Chips and coolant fall on the motor at a robot's elbow. It needs a light cover that comes off for service; 3,000 a year.

Datum: the motor's axis and its seat face. x forward, z up, y outward along the motor, mm.

- Motor: flange 90 square, 60 from axis to corner; total length 151.
- Its two plugs leave forward at y = 107, between z = -14 and 29.
- A second motor lies in front: 60 square, centred at y 35, z 38. Its end reaches back to x = 46.
- A ledge runs above, with its underside at z = 72.
- Threads in the elbow: M5 in the seat face at x 75, z -26, facing outward; M4 in a rear face at x = -67, y -8, z 0, facing backward.

The arm moves fast, so the cover must not rattle or catch hoses.

A deep cup with a slot and two fixing lugs suits injection moulding in ABS, and 3,000 a year can carry a steel mould. Folded sheet would be heavier and leave seams for coolant.

The shell is 3 mm thick. Its main round has a 68 mm radius: inside, that leaves 5 mm round the motor's 60 mm corners; outside, 4 mm under the ledge. Two lobes bring the front out to x = 66. The end stands at y = 156, and its inside clears the motor by 2 mm. A 14 mm edge radius there lets hoses slide off.

One slot in the front passes both plugs and the second motor's end. It runs out to the rim and widens toward it, so the mould opens in a straight pull. The walls have 1.2° of draft.

An ear, 4.5 mm thick, takes the M5 screw, and its hole is moulded. The M4 hole in the rear tab lies across the pull, so it is drilled in a jig and the mould needs no slide.

The part in build123d (millimetres):

```python
"""Elbow cover. The origin lies on the motor's axis, 22 outward from its seat face: y here is the brief's y less 22."""

import math
from collections import namedtuple
from build123d import *

O = (0, 0)
DRAFT = 1.5
LEAD_IN = 0.5


def spot(way, level, at=O):
    """The point at a level along an axis; at holds the other two coordinates, in the order x, y, z."""
    point = list(at[:2])
    point.insert("XYZ".index(way[-1]), level)
    return Vector(*point)


def polar(radius, angle, centre=O):
    return centre[0] + radius * math.cos(math.radians(angle)), centre[1] + radius * math.sin(math.radians(angle))


def belt(axis, level, circles, inset=0):
    """The face inside a band laid anticlockwise round circles (a, b, radius); a negative radius is a hollow."""
    circles = [(a, b, r - inset) for a, b, r in circles]
    pairs = list(zip(circles, circles[1:] + circles[:1]))
    normals = [math.degrees(math.atan2(q[1] - p[1], q[0] - p[0]) - math.acos((p[2] - q[2]) / math.dist(p[:2], q[:2]))) for p, q in pairs]
    edges = []
    for k, (p, q) in enumerate(pairs):
        sweep = (normals[k] - normals[k - 1]) % 360 - 360 * (p[2] < 0)
        arc = [spot(axis, level, polar(p[2], normals[k - 1] + sweep * f, p)) for f in (0, 0.5, 1)]
        edges += [Edge.make_three_point_arc(*arc), Edge.make_line(arc[2], spot(axis, level, polar(q[2], normals[k], q)))]
    return Face(Wire(edges))


def corners(*points):
    """The circles that round an anticlockwise polygon of (a, b, corner radius)."""
    circles = []
    for before, (a, b, r), after in zip(points[-1:] + points[:-1], points, points[1:] + points[:1]):
        u, v = Vector(before[0] - a, before[1] - b).normalized(), Vector(after[0] - a, after[1] - b).normalized()
        centre = Vector(a, b) + (u + v) * (r / abs(u.cross(v).Z))
        circles.append((centre.X, centre.Y, math.copysign(r, v.cross(u).Z)))
    return circles


def oblong(a0, a1, b0, b1, r):
    return corners((a0, b0, r), (a1, b0, r), (a1, b1, r), (a0, b1, r))


def slab(axis, shape, low, high, inset=0):
    """A straight extrusion of a belt of circles, or of a sharp polygon."""
    face = belt(axis, low, shape, inset) if len(shape[0]) == 3 else Face(Wire.make_polygon([spot(axis, low, p) for p in shape]))
    return Solid.extrude(face, spot(axis, high - low))


def turned(axis, profile, at=O):
    """A closed profile of (diameter, level), revolved."""
    points = [spot(axis, level, (at[0] + d / 2, at[1])) for d, level in profile]
    return Solid.revolve(Face(Wire.make_polygon(points)), 360, Axis(spot(axis, 0, at), spot(axis, 1)))


def pad(axis, circles, low, parting, high, edge=0, draft=DRAFT):
    """An outline drawn both ways from the parting with draft, its two rims rounded."""
    with BuildPart() as body:
        for end in (low, high):
            if end != parting:
                face, way = belt(axis, parting, circles), spot(axis, end - parting)
                extrude(face if face.normal_at().dot(way) > 0 else -face, amount=way.length, taper=draft)
        if edge:
            groups = body.edges().group_by(Axis((0, 0, 0), spot(axis, 1)))
            fillet([e for group, end in ((groups[0], low), (groups[-1], high)) if end != parting for e in group], edge)
    return body.part


Drilled = namedtuple("Drilled", "way top floor d points kind thread", defaults=("through", 0))  # kind: through, flat, sunk, reamed, tapped; thread: its length if blind
Bored = namedtuple("Bored", "way top floor d at fit", defaults=(O, False))
Milled = namedtuple("Milled", "way top floor outline")
Screws = namedtuple("Screws", "standard d length way seat points")
TAP_DRILL = {3: 2.5, 4: 3.3, 5: 4.2, 6: 5, 8: 6.8, 10: 8.5, 12: 10.2, 16: 14}
CLEARANCE = {3: 3.4, 4: 4.5, 5: 5.5, 6: 6.6, 8: 9, 10: 11, 12: 13.5, 16: 18}
COUNTERBORE = {3: 6, 4: 7.6, 5: 9.5, 6: 11, 8: 14, 10: 17, 12: 20}
CAP = "ISO4762"
SUNK = "ISO10642"
DRILL_POINT = 0.18  # a 140 degree point, in diameters


def sign(way):
    return 1 if way[0] == "+" else -1


def clear(screws, floor, sunk_from=None, sink=None):
    """Clearance holes for a set of screws, counterbored from a level if one is given."""
    holes = [Drilled(screws.way, screws.seat, floor, CLEARANCE[screws.d], screws.points, "sunk" if screws.standard == SUNK else "through")]
    return holes if sunk_from is None else [Drilled(screws.way, sunk_from, screws.seat, sink or COUNTERBORE[screws.d], screws.points, "flat"), *holes]


def cutters(features):
    """The solids that the features take away."""
    solids = []
    for f in features:
        out = sign(f.way)
        if isinstance(f, Milled):
            solids.append(slab(f.way, f.outline, f.floor, f.top))
            continue
        mouth = [(f.d + 2 * LEAD_IN, f.top), (f.d, f.top - out * LEAD_IN)]
        if isinstance(f, Bored):
            solids.append(turned(f.way, [(0, f.top), *(mouth if f.fit else [(f.d, f.top)]), (f.d, f.floor), (0, f.floor)], f.at))
            continue
        side = [(f.d, f.top), (f.d, f.floor), (0, f.floor)]
        if f.thread:
            core, end = TAP_DRILL[f.d] if f.kind == "tapped" else f.d - 0.2, f.top - out * f.thread
            side = [(f.d, f.top), (f.d, end), (core, end), (core, f.floor), (0, f.floor - out * core * DRILL_POINT)]
        if f.kind == "sunk":
            side[:1] = [(2 * f.d, f.top), (f.d, f.top - out * f.d / 2)]
        solids += [turned(f.way, [(0, f.top), *side], at) for at in f.points]
    return solids


J3_MOTOR_SEAT = -22
SHELL = 3
ELBOW_COVER = [(0, 0, 68), (40, -36, 26), (40, 42, 26)]
ELBOW_COVER_END = 134
ELBOW_TAB = -67
EAR = 4.5
ELBOW_TAB_SCREW = Screws(CAP, 4, 10, "-X", ELBOW_TAB - SHELL, [(-30, 0)])
ELBOW_EAR_SCREW = Screws(CAP, 5, 12, "+Y", J3_MOTOR_SEAT + EAR, [(75, -26)])


def elbow_cover_room():
    return pad("Y", [(x, z, r - SHELL) for x, z, r in ELBOW_COVER], J3_MOTOR_SEAT, J3_MOTOR_SEAT, ELBOW_COVER_END - SHELL, 14 - SHELL, 1.2)


def elbow_cover_notch():
    """The slot that passes over the motor's two plugs and the end of the second motor."""
    return slab("X", corners((-40, -20, 4), (101, -16, 6), (101, 42, 6), (46, 44, 4), (44, 80, 4), (-40, 80, 4)), 42, 74)


def elbow_cover_outside():
    (y, z), (ear_x, ear_z) = ELBOW_TAB_SCREW.points[0], ELBOW_EAR_SCREW.points[0]
    with BuildPart() as cover:
        add(pad("Y", ELBOW_COVER, J3_MOTOR_SEAT, J3_MOTOR_SEAT, ELBOW_COVER_END, 14, 1.2))
        add(pad("Y", oblong(56, ear_x + 8, ear_z - 8, ear_z + 8, 5), J3_MOTOR_SEAT, J3_MOTOR_SEAT, J3_MOTOR_SEAT + EAR))
        add(slab("X", corners((y - 7, z - 6, 3), (J3_MOTOR_SEAT, z - 8, 3), (-14, z - 7, 3), (-14, z + 7, 3), (J3_MOTOR_SEAT, z + 8, 3), (y - 7, z + 6, 3)), ELBOW_TAB - SHELL, ELBOW_TAB))
        add(cutters([*clear(ELBOW_EAR_SCREW, J3_MOTOR_SEAT)]), mode=Mode.SUBTRACT)
    return cover.part


blank = elbow_cover_outside()
features = clear(ELBOW_TAB_SCREW, ELBOW_TAB)
cores = [elbow_cover_room(), elbow_cover_notch()]

with BuildPart() as piece:
    add(blank)
    for core in cores:
        add(core, mode=Mode.SUBTRACT, clean=False)
    if features:
        add(cutters(features), mode=Mode.SUBTRACT, clean=False)

result = piece.part
```
